A window regulator's sheet-steel plate, 1.52 mm thick, is too thin to hold the door's M5 screws. Design the piece that gives each screw its thread and spaces the plate from the door.

Take the plate's face on the door side as datum. The door's seat lies 5 mm above it, and the screw enters from there. The plate has an 8.2 mm round hole. The joint has to resist the tightening torque and up to about 0.6 kN sideways when someone forces the crank. Behind the plate, keep within 2 mm. The door cavity is wet. There are four in each regulator, so 80,000 a year.

At 80,000 a year a headed piece riveted into the plate is the cheap way to a thread. It is C10C, soft enough to rivet, and zinc-plated.

The head is 14 mm across and 5 mm high, which sets the spacing. A dish 11 mm across and 0.3 mm deep leaves an outer ring to bear on the door, so the boss sits steadily. The M5 hole has a 6 mm countersink for the screw's entry.

The 8 mm tail passes through the plate and is flared to 9.5 mm, only 0.8 mm thick behind it. The tail is hollow, 5.6 mm inside, so the thread ends before the metal that riveting deforms. It is knurled before riveting, so that it bites into the hole and resists the screw's torque.

CAD program (OpenSCAD, mm):

```openscad
// Mounting boss.

$fn = 96;

SHEET = 1.52;
MOUNT_THREAD = 5;
MOUNT_CHAMFER = 6;
BOSS_D = 14;
BOSS_H = 5;
BOSS_DISH = [11, 0.3];  // diameter, depth
BOSS_TAIL = 8;  // the tail is knurled against the screw's torque
BOSS_FLARE = [9.5, 0.8];  // diameter, height
BOSS_FILLET = 0.8;
BOSS_MOUTH = 7;  // the tail is hollow and clear of the thread, which riveting leaves whole
BOSS_RELIEF = 5.6;
RELIEF_Z = -0.5;
RELIEF_SIDE = [[BOSS_RELIEF / 2, RELIEF_Z], [0, RELIEF_Z + BOSS_RELIEF / 2]];

end = -SHEET - BOSS_FLARE[1];
eps = 0.01;

module relief() {
    rotate_extrude()
        polygon(concat(
            [
                [0, end - eps],
                [BOSS_MOUTH / 2, end - eps],
                [BOSS_MOUTH / 2, end],
                [BOSS_RELIEF / 2, -SHEET]
            ],
            RELIEF_SIDE
        ));
}

module head() {
    rotate_extrude()
        intersection() {
            offset(r = BOSS_FILLET) offset(delta = -BOSS_FILLET)
                translate([-BOSS_D / 2, 0]) square([BOSS_D, BOSS_H]);
            square([BOSS_D, BOSS_H]);
        }
}

module mount_hole() {
    floor_z = BOSS_H - BOSS_DISH[1];
    sink = (MOUNT_CHAMFER - MOUNT_THREAD) / 2;

    translate([0, 0, RELIEF_Z])
        cylinder(d = MOUNT_THREAD, h = BOSS_H - RELIEF_Z);
    translate([0, 0, floor_z - sink])
        cylinder(d1 = MOUNT_THREAD, d2 = MOUNT_CHAMFER + 2 * eps, h = sink + eps);
}

module boss() {
    difference() {
        union() {
            head();
            translate([0, 0, -SHEET - eps])
                cylinder(d = BOSS_TAIL, h = SHEET + 2 * eps);
            translate([0, 0, end])
                cylinder(d = BOSS_FLARE[0], h = BOSS_FLARE[1]);
        }
        relief();
        translate([0, 0, BOSS_H - BOSS_DISH[1]])
            cylinder(d = BOSS_DISH[0], h = BOSS_DISH[1] + eps);
        mount_hole();
    }
}

boss();
```
